- **Job:** takes 800 W from a processor's lid into coolant, and closes the underside of a water block.
- **Datum:** centre of the face on the lid, z up. The lid covers 72 x 49 mm.
- **Body above:** a recess 91.5 x 71.5 mm, 3.5 deep, in which the part must bottom with its face flush. An O-ring presses on it in a band from 70 x 50 to 75.2 x 55.2 mm.
- **Fastening points:** tapped M3 holes in the body at (±16, ±31), (±35, ±31) and (±41, ±12), for countersunk screws from below. Two M3 screws come down from above at (0, ±31), end at z 0.5, and need a thread here.
- **Coolant:** water with 25% glycol, 1.2 l/min. It arrives through a slit 4 x 38.8 mm, long across the plate, in a flat deck at z 7.7, and leaves toward both ends. The space round it is 67 x 47 mm.
- **Limit:** lid face 30 K above arriving coolant.
- **Quantity:** 2,000 a year.

The coolant itself warms by 10 K, so film and metal may cost 20 K. Copper does it, nickel plated against the coolant.

Fifty fins, 0.4 thick with 0.4 gaps, stand 4 mm high and 58 long. Their 0.024 m² at about 4,700 W/m²K and 0.77 efficiency cost 9 K; the 3.7 mm of copper below adds 3 K. The 49 gaps span 38.8 mm, so the slit feeds every one, and the tips meet the deck at z 7.7.

Slots ten times as deep as wide are slow to saw, so the fins are skived. They stand on a plinth 0.2 high with a 0.5 rim, which lets the sealing land round it be milled clean afterwards.

The plate is 91 x 71 x 3.5 mm, with 0.25 play in the recess. Twelve countersinks drop the screw heads 0.2 below the face, and all lie outside the lid. The face is ground 0.03 convex over the lid, against the hollow bow that clamping and heat will cause.

The part in FreeCAD (millimetres):

```python
"""Cold plate."""

import FreeCAD as App
import Part
from FreeCAD import Vector

PLATE_L = 91
PLATE_W = 71
PLATE_T = 3.5
PLATE_R = 5
PLATE_EDGE = 0.3
FIN, FIN_PITCH, FIN_H, FIN_L, FINS = 0.4, 0.8, 4, 58, 50
PLINTH_H, PLINTH_RIM = 0.2, 0.5  # under the fins; the sealing land round it is milled after skiving
SCREW_D = 3
SCREW_HOLE = 3.4
SCREW_SUNK = 0.2
SCREW_HEAD = 6.72
SCREW_X, SCREW_Y, SIDE_SCREWS_X, END_SCREWS_Y = 41, 31, (16, 35), 12
FIELD_W = (FINS - 1) * FIN_PITCH + FIN
SIDES = (-1, 1)
CORNERS = [(sx, sy) for sx in SIDES for sy in SIDES]
INSERT_SCREWS = [(0, sy * SCREW_Y) for sy in SIDES]
PLATE_SCREWS = [(sx * x, sy * y) for x, y in [*((x, SCREW_Y) for x in SIDE_SCREWS_X), (SCREW_X, END_SCREWS_Y)] for sx, sy in CORNERS]


plate = Part.makeBox(PLATE_L, PLATE_W, PLATE_T, Vector(-PLATE_L / 2, -PLATE_W / 2, 0))
plate = plate.makeFillet(PLATE_R, [e for e in plate.Edges if e.BoundBox.ZLength > PLATE_T / 2])
plate = plate.makeChamfer(PLATE_EDGE, [e for e in plate.Edges if e.BoundBox.ZMax < PLATE_T / 2])

holes = []
head_r = SCREW_HEAD / 2 + SCREW_SUNK
for x, y in PLATE_SCREWS:
    holes.append(Part.makeCylinder(SCREW_HOLE / 2, PLATE_T + 2, Vector(x, y, -1)))
    holes.append(Part.makeCone(head_r, SCREW_HOLE / 2, head_r - SCREW_HOLE / 2, Vector(x, y, 0)))
for x, y in INSERT_SCREWS:
    holes.append(Part.makeCylinder(SCREW_D / 2, PLATE_T + 2, Vector(x, y, -1)))
plate = plate.cut(holes)

plinth_l = FIN_L + 2 * PLINTH_RIM
plinth_w = FIELD_W + 2 * PLINTH_RIM
plinth = Part.makeBox(plinth_l, plinth_w, PLINTH_H, Vector(-plinth_l / 2, -plinth_w / 2, PLATE_T))
plate = plate.fuse(plinth)

fins = [
    Part.makeBox(FIN_L, FIN, FIN_H, Vector(-FIN_L / 2, -FIELD_W / 2 + i * FIN_PITCH, PLATE_T + PLINTH_H))
    for i in range(FINS)
]
plate = plate.multiFuse(fins)

result = plate
Part.show(result)
```
